Design the bearing that lets a square steel beam turn inside a round ring. The beam is 80 mm EN 10219 tube, which may measure up to 80.8 mm as delivered, with corners of about 10 mm radius. The ring has a 114 mm bore and is 15 mm thick. Beside the ring's free face, 4 mm away, there is a sleeve end or a pair of screw heads that can keep the bearing from wandering out. The beam is pushed through after the bearings are in place. It turns by about 107 degrees, slowly, a few dozen times a day, under up to 7.4 kN on one bearing. Water and stone dust are normal. Each lifter uses four, so 400 a year.

Slow part turns under a steady load suit a plain plastic bearing, and acetal takes up hardly any water. I mill the disc from 15 mm sheet, so its 12 mm journal and 3 mm flange use the full thickness.

The square hole is 81 mm with 8.5 mm corners, which passes an 80.8 mm tube with 10 mm corners without machining the beam. The journal is 113.4 mm across, 0.6 mm smaller than the ring. That leaves 3 mm of acetal at the hole's corners, where it is only squeezed between two steel parts. The beam can shift 1 mm endways with its sleeve and screw heads, which widens the gap beside a ring to 5 mm and lets the flange there stand 2 mm off. Less that and its 0.7 mm chamfer, at least 9.3 mm of the journal bears in the ring, so the pressure there is at most 7,400 / (113.4 x 9.3) = 7.0 MPa.

The flange, 124 mm across, fills the 4 mm gap beside the ring with 0.5 mm of play on each side, so the disc needs no fastener. Chamfers of 0.7 mm lead the journal into the ring and ease the inner end of the hole.

The model, in build123d:

```python
"""Journal disc. Slid on the beam, and greased; its journal bears 7.0 MPa at most. Sleeve or stop screws keep its flange at the ring, which shuts the beam in even if the disc should break."""

from build123d import *

JOURNAL_D, JOURNAL_L, JOURNAL_PLAY = 114, 12, 0.6  # discs on the beam, on which it turns in the hanger's rings
JOURNAL_FLANGE = (124, 3)
GUIDE, GUIDE_R = 81, 8.5
LEAD_IN = 0.7


def turned(points):
    """A body of revolution about z through the points (radius, z)."""
    with BuildSketch(Plane.XZ) as half:
        Polygon(*points, align=None)
    revolve(half.sketch, Axis.Z)


JOURNAL_R = (JOURNAL_D - JOURNAL_PLAY) / 2

flange_r, flange_t = JOURNAL_FLANGE[0] / 2, JOURNAL_FLANGE[1]
with BuildPart() as disc:
    turned([(0, -flange_t), (flange_r, -flange_t), (flange_r, 0), (JOURNAL_R, 0), (JOURNAL_R, JOURNAL_L - LEAD_IN), (JOURNAL_R - LEAD_IN, JOURNAL_L), (0, JOURNAL_L)])
    with BuildSketch():
        RectangleRounded(GUIDE, GUIDE, GUIDE_R)
    extrude(amount=JOURNAL_L, both=True, mode=Mode.SUBTRACT)
    chamfer(disc.faces().sort_by(Axis.Z)[-1].inner_wires()[0].edges(), LEAD_IN)

result = disc.part
```
